In a pallet chuck, a pull stud enters this part and eight 10 mm balls lock behind its head. Heights in mm from the robot's plate; seat at 60.5.

- Stud: 30 mm head, nose at 27; collar tapering 5° a side, 32 mm at the seat, 8 mm long.
- Balls: centres at 39, every 45° from 22.5°; radius 17 clamped, 20.15 open. Without a stud they must stay in, no closer than 16.45.
- Cam ring: 40 mm bore, slides outside and stops at 46.5.
- Body: 49 mm bore from 46.8 to a shoulder at 53.5, then 45 mm. Cleaning air surrounds the part at 50 to 52 and must not leak past.
- Cover: face at 5.5, with an O-ring groove from 33 to 37 mm diameter that seals on this part; 16 mm hole; four M4 screws on radius 13, every 90° from 45°; 4 mm pin at (13, 0) reaching 16.5.
- An M10 screw may pass through the centre.

Peak pull is 30 kN toward the pallet, with 6 bar outside the sleeve and coolant in the mouth. 300 a year.

Balls press on it, a ring slides on it and coolant reaches it, so the socket is 420 stainless, turned, hardened through and ground on its fits.

The bore is 30.2 mm, just over the stud's head, and the mouth repeats the collar's 5° taper to centre it. Each window is 10.06 mm across and narrows in a conical seat, 20° a side, which stops the ball at a radius of 16.45 mm when no stud is there.

The 39.96 mm sleeve guides the cam ring. Its flange does two jobs: the rear face stops the ring, and the front face passes the pull to the body's shoulder. O-rings on the flange and the nose ring shut the cleaning air in between them, and a third on the sleeve seals the sliding ring.

The length is ground 0.04 mm over, so the cover springs a little and keeps the flange on its shoulder. A 15.86 mm pilot goes through the cover and ends 0.02 mm short of the plate.

The part in CadQuery (millimetres):

```python
"""Socket."""

from math import cos, radians, sin, tan
import cadquery as cq

HEIGHT = 60
LEAD_IN = 0.5
EDGE = 0.3
SEAT_Z = HEIGHT + 0.5  # where the pallet's adapter comes to rest
RECESS_Z = 5.5
SOCKET_SCREW_R = 13
M4_THREAD_DEPTH = 9
CLOCK_HOLE_D = 4.2
CLOCK_HOLE_DEPTH = 12
SHOULDER_Z = 53.5
MOVING_GLAND = 1.7
MOVING_GROOVE = 2.5
STILL_GLAND = 1.2
STILL_GROOVE = 2
SLEEVE_SEAL_Z = 20
FLANGE_SEAL_Z = 48.6
NOSE_SEAL_Z = 58
RING_D, MOUTH_D, MOUTH_L, MOUTH_TAPER, SOCKET_BORE = 45, 32, 8, 5, 30.2
RING_Z = SEAT_Z - 0.2  # clear of the seated adapter
SOCKET_FLOOR_Z, M10_HOLE, M10_COUNTERBORE, CENTRE_SEAT_Z = 25.5, 11, 17.5, 14
SLEEVE_D, FLANGE_D, STOP_Z, PILOT_D = 40, 49, 46.5, 16
PILOT_Z = 0.02  # the pilot's end is ground to suit its body: a centre screw draws it onto the robot's plate, and leaves the cover unloaded
TAIL_PRELOAD = 0.04  # the socket is ground so much too long: the cover springs, and keeps it on the body's shoulder
TAIL_Z = RECESS_Z - TAIL_PRELOAD
RUNNING, LOCATING, FLOATING = 0.04, 0.02, 0.14  # play on the diameter, taken off the shaft
RELIEF_W, PILOT_RELIEF_W, RELIEF_DEPTH, GRIND_STOCK = 1, 1.3, 0.3, 0.15
BALL_D, BALL_COUNT, BALL_Z = 10, 8, 39
WINDOW_D, WINDOW_SEAT_ANGLE = 10.06, 20  # a conical seat keeps each ball out of the bore
WINDOW_Z = BALL_Z - (WINDOW_D - BALL_D) / 2  # a clamping ball bears on its window's front wall
BALL_ANGLES = [(k + 0.5) * 360 / BALL_COUNT for k in range(BALL_COUNT)]
BALL_IN_R = 16.45
TAP_DRILL = {3: 2.5, 4: 3.3, 5: 4.2, 12: 10.2}
DRILL_POINT = 118
THREAD_RUN_OUT = 2
SOCKET_SCREW_AT = [(SOCKET_SCREW_R * cos(radians(a)), SOCKET_SCREW_R * sin(radians(a))) for a in (45, 135, 225, 315)]


def turned(points):
    """A turned piece from its half section's (radius, height) points."""
    return cq.Workplane("XZ").polyline(points).close().revolve(360, (0, 0, 0), (0, 1, 0))


def ring_groove(z, width, root_d, outer_d):
    return turned([(root_d / 2, z - width / 2), (outer_d / 2, z - width / 2), (outer_d / 2, z + width / 2), (root_d / 2, z + width / 2)])


def relief(z, d):
    """The round-bottomed groove at a ground shoulder, with its middle at height z."""
    return (
        cq.Workplane("XZ")
        .moveTo(d / 2 - RELIEF_DEPTH + RELIEF_W, z)
        .slot2D(2 * RELIEF_W, RELIEF_W)
        .revolve(360, (0, 0, 0), (0, 1, 0))
    )


def point_length(d, angle=DRILL_POINT):
    return d / 2 / tan(radians(angle / 2))


def hole_tool(*steps, mouth=0):
    """The room of a stepped hole up from z = 0: (diameter, depth) pairs, a chamfer at the mouth, a drill point."""
    points, top = [(0, 0)], 0
    for k, (d, depth) in enumerate(steps):
        points += [(d / 2 + mouth, 0), (d / 2, mouth)] if mouth and k == 0 else [(d / 2, top)]
        points.append((d / 2, depth))
        top = depth
    points.append((0, top + point_length(steps[-1][0])))
    return turned(points)


def taper_r(depth):
    """Radius of the socket's centring taper at that depth under the seat."""
    return MOUTH_D / 2 - depth * tan(radians(MOUTH_TAPER))


def socket_outside():
    """Pilot, tail, sleeve, the cam's stop, flange and ring; heights are those of the chuck."""
    pilot, sleeve, flange, ring = (PILOT_D - FLOATING) / 2, (SLEEVE_D - RUNNING) / 2, (FLANGE_D - FLOATING) / 2, (RING_D - LOCATING) / 2
    return [(pilot - EDGE, PILOT_Z), (pilot, PILOT_Z + EDGE), (pilot, TAIL_Z), (sleeve - LEAD_IN, TAIL_Z), (sleeve, TAIL_Z + LEAD_IN), (sleeve, STOP_Z),
            (flange - EDGE, STOP_Z), (flange, STOP_Z + EDGE), (flange, SHOULDER_Z - EDGE), (flange - EDGE, SHOULDER_Z),
            (ring, SHOULDER_Z), (ring, RING_Z - EDGE), (ring - EDGE, RING_Z)]


def socket_inside():
    bore, throat_z = SOCKET_BORE / 2, SEAT_Z - MOUTH_L - LEAD_IN
    throat, mouth = taper_r(MOUTH_L + LEAD_IN), taper_r(SEAT_Z - RING_Z + LEAD_IN)
    return [(M10_HOLE / 2, PILOT_Z), (M10_HOLE / 2, CENTRE_SEAT_Z), (M10_COUNTERBORE / 2, CENTRE_SEAT_Z), (M10_COUNTERBORE / 2, SOCKET_FLOOR_Z),
            (bore, SOCKET_FLOOR_Z), (bore, throat_z - (throat - bore)), (throat, throat_z), (mouth, RING_Z - LEAD_IN), (mouth + LEAD_IN, RING_Z)]


def window():
    """A window's half section as (radius, distance from the socket's axis): conical seat, then the bore that guides the ball."""
    seat, inner = radians(WINDOW_SEAT_ANGLE), SOCKET_BORE / 2 - 1
    apex = BALL_IN_R - BALL_D / 2 / sin(seat)
    return [((inner - apex) * tan(seat), inner), (WINDOW_D / 2, apex + WINDOW_D / 2 / tan(seat)), (WINDOW_D / 2, SLEEVE_D / 2 + 1)]


SOCKET_GROOVES = [(SLEEVE_SEAL_Z, MOVING_GROOVE, SLEEVE_D - 2 * MOVING_GLAND), (FLANGE_SEAL_Z, STILL_GROOVE, FLANGE_D - 2 * STILL_GLAND),
                  (NOSE_SEAL_Z, STILL_GROOVE, RING_D - 2 * STILL_GLAND)]
SOCKET_RELIEFS = [(STOP_Z - RELIEF_W / 2, SLEEVE_D), (SHOULDER_Z + GRIND_STOCK + RELIEF_W / 2, RING_D)]
PILOT_RELIEF = (TAIL_Z - GRIND_STOCK - PILOT_RELIEF_W / 2, PILOT_RELIEF_W, PILOT_D - 2 * RELIEF_DEPTH)

wall = window()
socket = turned(socket_outside() + socket_inside()[::-1])
for z, width, root in [*SOCKET_GROOVES, PILOT_RELIEF]:
    socket = socket.cut(ring_groove(z, width, root, FLANGE_D))
for z, d in SOCKET_RELIEFS:
    socket = socket.cut(relief(z, d))

room = turned([(0, wall[0][1]), *wall, (0, wall[-1][1])]).rotate((0, 0, 0), (0, 1, 0), 90).translate((0, 0, WINDOW_Z))
for angle in BALL_ANGLES:
    socket = socket.cut(room.rotate((0, 0, 0), (0, 0, 1), angle))

screw_hole = hole_tool((4, M4_THREAD_DEPTH), (TAP_DRILL[4], M4_THREAD_DEPTH + THREAD_RUN_OUT))
for x, y in SOCKET_SCREW_AT:
    socket = socket.cut(screw_hole.translate((x, y, TAIL_Z)))
socket = socket.cut(hole_tool((CLOCK_HOLE_D, CLOCK_HOLE_DEPTH), mouth=EDGE).translate((SOCKET_SCREW_R, 0, TAIL_Z)))

result = socket
```
